Two servo motors on a robot's turret need a cover against chips, drips and knocks, removable for service. It carries no load and turns at up to 195°/s. 1,500 a year.

Datum: turning axis at the mounting face; x forward, y left, z up, in mm. The turret's flat face at y = 33 has M5 threads at (x 246, z 605) and (−108, 440). The turret backs the rim only forward of x 75 and below z 624, and at a small boss round the rear thread; elsewhere above the deck the space behind the rim is open, and the leads come in there. M4 threads sit in lugs: two facing forward at (254, 46, 520) and (254, 46, 552), one at (231, 46, 433) facing forward and 30° down.

One motor, 130 square, stands at x −19, y 108, from z 412 to 647. Another, 130 square, lies at x 150, z 525, from y 35 to 270. Leads rise to z 645. The deck under the upright motor fills x −93 to 55 up to y 177, with its top at z 412. Motors run warm.

This is a deep cup that slides on sideways over both motors. At this volume a mould for ABS pays, and the shape follows from it: 3 mm walls, 1.5° of draft and everything opening along y.

The cup measures 357 × 264 mm at the rim and ends at y = 280, which leaves 7 mm beyond the lying motor. A 24 mm bevel takes the hard edge off the outer end.

Beside the turret the cup's inner side stays open, about 170 × 240 mm, which lets the leads in and warm air out. Chips and splashes from that side still reach the upright motor, so the cover alone doesn't keep them off: both motors and their plugs must be sealed to IP65.

The deck stands in the way of the cover's floor, so a window is cut there, running out to the rim. Its faces lean 3.2°, so the two mould halves can shut on each other without a slide.

Two ears, 22 mm across and 6 thick, take the M5 screws at the rim. The three M4 screws hold the front wall and the slope below it against the lugs. Their holes lie across the mould's opening direction, so they are drilled afterwards in a jig.

The model, in build123d:

```python
"""Shoulder cover."""

import math
from collections import namedtuple
from functools import cache
from build123d import *

Screws = namedtuple("Screws", "points size length grip")  # grip: from the joint face to the head
Key = namedtuple("Key", "width length shaft_depth hub_depth")
Motor = namedtuple("Motor", "square flange pilot pilot_height screws collar shaft reach key key_at stator brake length plug faces seal")
Pinion = namedtuple("Pinion", "motor gear sleeve sleeve_end teeth_from teeth_to screw")


class Ring(namedtuple("Ring", "bore outer width")):
    """As a bearing, it is pressed onto its journal (m5) and into its seat (N6); where the second ring can't be reached by the press, that one slides (g5, H6)."""

    @property
    def press(self):
        return 0.02 if self.bore > 30 else 0.01

    @property
    def journal(self):
        return round(self.bore + self.press, 2)

    @property
    def seat(self):
        return round(self.outer - self.press, 2)

    @property
    def sliding_journal(self):
        return round(self.bore - 0.01, 2)

    @property
    def sliding_seat(self):
        return round(self.outer + self.press, 2)


def circle(diameter, count, start=0):
    return polar(diameter, [start + 360 * k / count for k in range(count)])


def polar(diameter, angles):
    return tuple((diameter / 2 * math.cos(math.radians(a)), diameter / 2 * math.sin(math.radians(a))) for a in angles)


def grid(us, vs):
    return tuple((u, v) for u in us for v in vs)


def box(u0, u1, v0, v1, radius):
    return ((u0, v0, radius), (u1, v0, radius), (u1, v1, radius), (u0, v1, radius))


CENTRE = ((0, 0),)
CLEARANCE = {3: 3.4, 4: 4.5, 5: 5.5, 6: 6.6, 8: 9, 10: 11, 12: 13.5, 14: 15.5, 16: 17.5}
COUNTERBORE = {4: 8, 5: 9.5, 6: 11, 8: 14, 10: 17.5, 12: 19, 14: 25, 16: 32}
DRAFT = math.tan(math.radians(1.5))
SHUT_OFF = math.tan(math.radians(3.2))  # the lean of faces on which a mould's halves shut
DRILL_POINT = 140
BACKLASH = 0.06
J1_BACKLASH = 0.02  # finer, as no weight takes up the play of the upright axis
Gear = namedtuple("Gear", "module teeth backlash", defaults=[BACKLASH])
KEY_6 = Key(6, 25, 3.5, 2.8)
LARGE_MOTOR = Motor(130, 14, 110, 5, Screws(circle(145, 4, 45), 8, 30, 14), 8, 19, 40, KEY_6, 22.5, 140, 195, 235, 28, "+Y", Ring(25, 40, 7))
CENTRE_WHEEL = Gear(2, 92, J1_BACKLASH)
J1_PINION = Pinion(LARGE_MOTOR, Gear(2, 18, J1_BACKLASH), 30, 47, 52, 72, Screws(CENTRE, 6, 50, 0))
DECK = 412
J1_MOTOR_ANGLE = 100
J1_MOTOR_AT = polar(CENTRE_WHEEL.module * (CENTRE_WHEEL.teeth + J1_PINION.gear.teeth), [J1_MOTOR_ANGLE])[0]
SHOULDER_COVER_Y = 33
SHOULDER_COVER_OUTLINE = ((-100, 392, 24), (210, 392, 20), (257, 472, 16), (257, 580, 16), (224, 618, 10), (205, 626, 10), (184, 656, 22), (-100, 656, 40))
SHOULDER_COVER_END, SHOULDER_COVER_BEVEL = 280, 24
COVER_WALL = 3
COVER_EAR = Ring(6.6, 22, 6)
DECK_WINDOW, DECK_WINDOW_END = box(-106, J1_MOTOR_AT[0] + 73, 386, DECK + 6, 0), J1_MOTOR_AT[1] + 71  # in the cover, round the J1 motor's deck
SHOULDER_COVER_SCREWS = Screws(((246, 605), (-108, 440)), 5, 16, COVER_EAR.width)
COVER_FRONT_X, COVER_FRONT_SCREWS = SHOULDER_COVER_OUTLINE[2][0], Screws(grid((46,), (520, 552)), 4, 12, COVER_WALL - 0.2)
COVER_CHIN_SCREW = COVER_FRONT_SCREWS._replace(points=((46, 46),))  # up the slope under the cover's front
WAYS = {"+X": (1, 0, 0), "-X": (-1, 0, 0), "+Y": (0, 1, 0), "-Y": (0, -1, 0), "+Z": (0, 0, 1), "-Z": (0, 0, -1)}
ACROSS = {"X": ("+Y", "+Z"), "Y": ("+X", "+Z"), "Z": ("+X", "+Y")}


class Side(namedtuple("Side", "way level centre", defaults=[(0, 0)])):
    """A face square to an axis that looks along way; points on it are given in the other two axes, from its centre."""

    @property
    def out(self):
        return Vector(WAYS[self.way])

    def point(self, u=0, v=0, above=0):
        across, up = (Vector(WAYS[w]) for w in ACROSS[self.way[1]])
        return Vector(WAYS["+" + self.way[1]]) * self.level + across * (self.centre[0] + u) + up * (self.centre[1] + v) + self.out * above

    def plane(self, u=0, v=0, above=0):
        return Plane(self.point(u, v, above), x_dir=WAYS[ACROSS[self.way[1]][0]], z_dir=self.out)

    def place(self, u=0, v=0, above=0):
        return Location(self.plane(u, v, above))

    def raised(self, height):
        return self._replace(level=self.level + (height if self.way[0] == "+" else -height))

    def flipped(self):
        return self._replace(way=("-" if self.way[0] == "+" else "+") + self.way[1])


class Slant(namedtuple("Slant", "frame side")):
    """A side in a frame that is turned against the piece's axes."""

    way = None

    @property
    def out(self):
        return Plane(self.place()).z_dir

    def point(self, *where):
        return self.place(*where).position

    def place(self, *where):
        return self.frame * self.side.place(*where)


TOP = Side("+Z", 0)


def corner_arcs(outline):
    """Start, middle and end of each rounded corner."""
    points = [Vector(u, v) for u, v, _ in outline]
    arcs = []
    for k, (corner, (_, _, radius)) in enumerate(zip(points, outline)):
        back, on = (points[k - 1] - corner).normalized(), (points[(k + 1) % len(points)] - corner).normalized()
        half = math.radians(back.get_angle(on)) / 2
        middle = corner + (back + on).normalized() * radius * (1 / math.sin(half) - 1) if radius else corner
        arcs.append([(p.X, p.Y) for p in (corner + back * radius / math.tan(half), middle, corner + on * radius / math.tan(half))])
    return arcs


def wire_on(side, outline):
    arcs = [[side.point(*p) for p in arc] for arc in corner_arcs(outline)]
    edges = []
    for arc, following, (_, _, radius) in zip(arcs, arcs[1:] + arcs[:1], outline):
        if radius:
            edges.append(Edge.make_three_point_arc(*arc))
        edges.append(Edge.make_line(arc[2], following[0]))
    return Wire(edges)


def inset(outline, distance, tighter=0):
    """An anticlockwise outline with its sides moved in, and its outer corners so much tighter."""
    points = [Vector(u, v) for u, v, _ in outline]
    moved = []
    for k, (corner, (_, _, radius)) in enumerate(zip(points, outline)):
        come, go = (corner - points[k - 1]).normalized(), (points[(k + 1) % len(points)] - corner).normalized()
        point = corner + Vector(-come.Y - go.Y, come.X + go.X) * distance / (1 + come.dot(go))
        moved.append((point.X, point.Y, radius - math.copysign(1, come.cross(go).Z) * tighter))
    return moved


def stack(axis, rows, smooth=False):
    """A loft through rows of (level, outline) along an axis."""
    return Solid.make_loft([wire_on(Side("+" + axis, level), outline) for level, outline in rows], ruled=not smooth)


def round_body(side, profile):
    """A solid of revolution about the side's axis, through (radius, height above the side)."""
    plane = side.plane()
    section = Face(Wire.make_polygon([plane.origin + plane.x_dir * r + plane.z_dir * h for r, h in profile]))
    return Solid.revolve(section, 360, Axis(plane.origin, plane.z_dir))


def barrel(axis, centre, profile):
    """A full solid of revolution through (radius, level)."""
    ends = [(0, profile[0][1])] * bool(profile[0][0]), [(0, profile[-1][1])] * bool(profile[-1][0])
    return round_body(Side("+" + axis, 0, centre), [*ends[0], *profile, *ends[1]])


class Holes(namedtuple("Holes", "name side points diameter depth kind pitch through point", defaults=["drilled", 0, 0, DRILL_POINT])):
    """Holes of one kind: drilled, flat (a counterbore), reamed or tapped; depth is that of the full diameter."""

    @property
    def drill(self):
        return {"tapped": round(self.diameter - self.pitch + 0.01, 1), "reamed": round(self.diameter - (0.2 if self.diameter < 13 else 0.5), 1)}.get(self.kind, self.diameter)

    @property
    def drilled_depth(self):
        return self.depth + {"tapped": 2 * self.pitch, "reamed": 1}.get(self.kind, 0)

    @property
    def tip(self):
        return 0 if self.kind == "flat" or self.drill > 25 else self.drill / 2 / math.tan(math.radians(self.point / 2))

    def cutters(self):
        profile = [(0, 0), (self.diameter / 2, 0), (self.diameter / 2, -self.depth)]
        if self.drill != self.diameter:
            profile += [(self.drill / 2, -self.depth), (self.drill / 2, -self.drilled_depth)]
        hole = round_body(TOP, [*profile, (0, -self.drilled_depth - self.tip)])
        return [self.side.place(*p) * hole for p in self.points]

    def threads(self):
        return [{"male": False, "d": self.diameter, "pitch": self.pitch, "from": list(self.side.point(*p)), "to": list(self.side.point(*p, -(self.through or self.depth)))}
                for p in self.points if self.kind == "tapped"]


def cleared(name, side, screws, thickness, sunk=0):
    """Clearance holes through a flange from the heads' side, with counterbores if the heads are sunk."""
    counterbores = [Holes(name, side, screws.points, COUNTERBORE[screws.size], sunk, "flat")] if sunk else []
    return [*counterbores, Holes(name, side, screws.points, CLEARANCE[screws.size], thickness + 0.5)]


def machine(features):
    """Cuts the features from the part that is being built."""
    add([cutter for feature in features for cutter in feature.cutters()], mode=Mode.SUBTRACT)


SHOULDER_COVER_FACE = Side("+Y", SHOULDER_COVER_Y)
CHIN_FOOT, CHIN_TOP = (Vector(x, 0, z) for x, z, _ in SHOULDER_COVER_OUTLINE[1:3])
COVER_CHIN = Pos(CHIN_FOOT) * Rot(0, (CHIN_TOP - CHIN_FOOT).get_angle(TOP.out), 0)


def hood(outline, rim, end, bevel, wall=0):
    """A bevelled cup along y, or with a wall the room in it."""
    rows = [(rim - wall, 0), (end - 1.5 * bevel, 0), (end - 1.1 * bevel - 0.25 * wall, 0.12 * bevel), (end - 0.15 * bevel - 0.6 * wall, 0.85 * bevel), (end - wall, 1.2 * bevel - 0.7 * wall)]
    return stack("Y", [(y, inset(outline, (y - rim) * DRAFT + step + wall, wall)) for y, step in rows])


def shut_off(outline, rim, end):
    """A block that has this outline at its end and widens toward a cover's rim."""
    return stack("Y", [(rim, inset(outline, (rim - end) * SHUT_OFF)), (end, outline)])


def cover_ears(side, screws):
    return [barrel("Y", point, [(COVER_EAR.outer / 2, side.level), (COVER_EAR.outer / 2 - 0.3, side.level + COVER_EAR.width)]) for point in screws.points]


def ear_holes(side, screws):
    return [Solid.make_cylinder(COVER_EAR.bore / 2, COVER_EAR.width, side.plane(*point)) for point in screws.points]


@cache
def shoulder_cover_skin():
    with BuildPart() as skin:
        add(hood(SHOULDER_COVER_OUTLINE, SHOULDER_COVER_Y, SHOULDER_COVER_END, SHOULDER_COVER_BEVEL))
        add(cover_ears(SHOULDER_COVER_FACE, SHOULDER_COVER_SCREWS))
    return skin.part


def deck_window():
    return shut_off(DECK_WINDOW, SHOULDER_COVER_Y, DECK_WINDOW_END)


@cache
def shoulder_cover_moulding():
    with BuildPart() as cover:
        add(shoulder_cover_skin())
        add(hood(SHOULDER_COVER_OUTLINE, SHOULDER_COVER_Y, SHOULDER_COVER_END, SHOULDER_COVER_BEVEL, COVER_WALL), mode=Mode.SUBTRACT)
        add(deck_window(), mode=Mode.SUBTRACT)
        add(ear_holes(SHOULDER_COVER_FACE, SHOULDER_COVER_SCREWS), mode=Mode.SUBTRACT)
    return cover.part


SHOULDER_COVER_HOLES = [*cleared("front screws", Side("+X", COVER_FRONT_X), COVER_FRONT_SCREWS, COVER_WALL + 1),
                        *cleared("chin screw", Slant(COVER_CHIN, Side("+X", 0)), COVER_CHIN_SCREW, COVER_WALL + 1)]


def up(z):
    return Pos(0, 0, z)


with BuildPart() as cover:
    add(shoulder_cover_moulding())
    machine(SHOULDER_COVER_HOLES)

result = cover.part
```
